On the outer wall of a model dozer's track frame sits a round bolted cap, 19 mm in diameter, and on the full-size machine such a cap stands on a small pedestal. We need that pedestal, 100 a year. It carries no load but gets soil and knocks, and should match the painted steel frame. The cap must still come off afterwards. From the cap's centre, a guard plate begins 12 mm to the rear and a ledge runs 19 mm below; the wall between is flat.

This is trim, so a flat piece of 1.5 mm S235, laser-cut and soldered to the frame's wall, is enough; steel takes the same paint as the frame. The shape is a low trapezium, 20 mm wide at its base and 17 mm at the shoulders, with its base 12 mm below the cap's centre. That keeps it 2 mm short of the guard and 7 mm above the ledge. A 19.6 mm circle is cut out of its top, so the foot hugs the cap with a 0.3 mm gap, and the cap can be unbolted without breaking the paint. Under the cap's middle, 2.2 mm of height remains. The lower corners are rounded by 1 mm.

The part in build123d (millimetres):

```python
"""Cap foot."""

from build123d import *

def outline(*corners, mode=Mode.ADD):
    """A polygon in the open sketch; a corner's third number is its radius."""
    with BuildSketch() as shape:
        Polygon(*[c[:2] for c in corners], align=None)
        for c in corners:
            if len(c) > 2:
                fillet(shape.vertices().sort_by_distance((c[0], c[1], 0))[0], c[2])
    add(shape.sketch, mode=mode)


def rounds(d, *centres, mode=Mode.SUBTRACT):
    """Round holes, or discs, in the open sketch."""
    with Locations(*centres):
        Circle(d / 2, mode=mode)


def mirrored(*half):
    """Corners on one side of the sketch's y axis, completed by their mirror images."""
    return [*half, *[(-c[0], *c[1:]) for c in reversed(half) if c[0]]]


with BuildPart() as foot:
    with BuildSketch():
        outline(*mirrored((10, -12, 1), (8.5, -6.5)))
        rounds(19.6, (0, 0))
    extrude(amount=0.75, both=True)

result = foot.part
```
